What keeps a caster in its chair when someone lifts the chair? This piece, which sits on the caster's steel stem and grips the socket in the leg.

- The stem is 11 mm thick, with a groove 8 mm across at its root and 2.4 mm wide. Above the groove is a rounded head of the full 11 mm.
- The socket is a plain bore of 11.1 mm. The piece must let the stem in by hand, hold the 120 g caster through jolts, and let go at a firm pull.
- It must be able to sink fully into the groove, and must not come off the stem when the caster is out of the chair.
- It may see damp, and is pushed in and pulled out only a few times.
- 1,000,000 a year, from a works that forms wire.

A split ring of spring steel wire presses outward on the bore and needs no other part. With 1.2 mm wire it fits the groove's 1.5 mm depth with room to spare. Free, it is 11.6 mm across, so the socket closes it by 0.5 mm and strains the wire 0.58%, which it springs back from. The ring spans 315°. Its gap of about 4 mm is ample for the 1.6 mm that closing takes up.

It can't be sprung over the 11 mm head, as that would strain it 1.7% and leave it open. So the wire is first bent to a U, slid sideways into the groove, and its ends are wrapped once onto the root by a die. They spring back to the ring's free size. The wire is bought already zinc-coated, which guards against damp. Electroplating the bent wire could make it brittle with hydrogen, and it might then crack under the die or in the socket.

In a plain bore it holds by friction alone, an estimated 20 to 115 N, still to be tested.

The model, in CadQuery:

```python
"""Grip ring."""

import cadquery as cq

GRIP_RING_D, GRIP_WIRE = 11.6, 1.2  # free size; the socket's 11.1 bore closes it
RING_ARC = 315  # leaves the gap that lets a ring close

result = (
    cq.Workplane("XZ")
    .moveTo((GRIP_RING_D - GRIP_WIRE) / 2, 0)
    .circle(GRIP_WIRE / 2)
    .revolve(RING_ARC, (0, 0, 0), (0, 1, 0))
)
```
